- Two of these long members lie under the deck of a palletizing robot station and carry everything on it.
- Datum: the member's front end. A floor plate of 730 x 1,210 x 10 mm lies on top, its long edge along the member and its upper face 130 mm above the floor.
- Four cross ties, 60 mm wide and 120 high, butt against the inner face, centred 30, 505, 705 and 1,180 mm from the datum. A cross bar, 40 wide and 120 high, meets the front end.
- Load: the station weighs 281 kg and lifts 8 kg, half on each member. The robot tips the deck with up to 420 N m, across members 0.67 m apart.
- On a poor floor only the ends may bear. Sag must stay under 0.5 mm.
- Dusty indoor hall; 600 a year.

The floor plate's underside fixes the height at 120 mm and its edge the length at 1,210. What remains is the section.

One member carries 289 x 9.81 / 2 + 420 / 0.67 = 2,044 N. Put at mid-length between bearing ends, that gives 2,044 x 1.21 / 4 = 618 N m.

A 60 x 120 x 4 mm rectangular tube in S235 has a section modulus of about 40,000 mm³, so the stress is about 15 MPa. It sags about 0.15 mm, well inside the limit.

Sixty wide is also the ties' width, so one stock section serves both. The closed section resists twisting when the load comes from one side.

The piece is a straight saw cut with no holes. Ties, plate and cross bar are welded to its faces, and the coating follows, since welding would burn it off.

The model, in build123d:

```python
"""Deck rail."""

from build123d import *

CLEAR = {2.5: 2.9, 3: 3.4, 4: 4.5, 5: 5.5, 6: 6.6, 8: 9.0}
SINK = 2.24  # ISO 10642 head over its thread
DECK, DECK_TOP, DECK_THICK = (730, 1210), 130, 10
RAIL = (60, DECK_TOP - DECK_THICK)
RAIL_WALL = 4
KEY_NOTCH = (3.2, 13)  # IEC 60947-5-1 key recess of a 22 mm hole: width, reach from the centre
DOWN = (Align.CENTER, Align.CENTER, Align.MAX)


def drill(*patterns):
    """Takes patterns of holes out of the piece that is being built."""
    for holes in patterns:
        with Locations(*holes.places):
            Cylinder((CLEAR[holes.size] if holes.kind == "sunk" else holes.size) / 2, holes.depth, align=DOWN, mode=Mode.SUBTRACT)
            if holes.kind == "blind":
                Cylinder(holes.core / 2, holes.drilled, align=DOWN, mode=Mode.SUBTRACT)
            if holes.kind == "keyed":
                Box(*KEY_NOTCH, holes.depth, align=(Align.CENTER, Align.MIN, Align.MAX), mode=Mode.SUBTRACT)
            if holes.kind == "sunk":
                head = SINK * holes.size / 2
                add(Pos(0, 0, 1 - head) * Solid.make_cone(1, head + 0.3, head - 0.7), mode=Mode.SUBTRACT)


def make_box_tube(width, height, wall, length, *patterns):
    """Hollow section along z, from z = 0."""
    with BuildPart() as tube:
        with BuildSketch():
            RectangleRounded(width, height, 2 * wall)
            RectangleRounded(width - 2 * wall, height - 2 * wall, wall, mode=Mode.SUBTRACT)
        extrude(amount=length)
        drill(*patterns)
    return tube.part


DECK_RAIL = (*RAIL, RAIL_WALL, DECK[1])

result = make_box_tube(*DECK_RAIL)
```
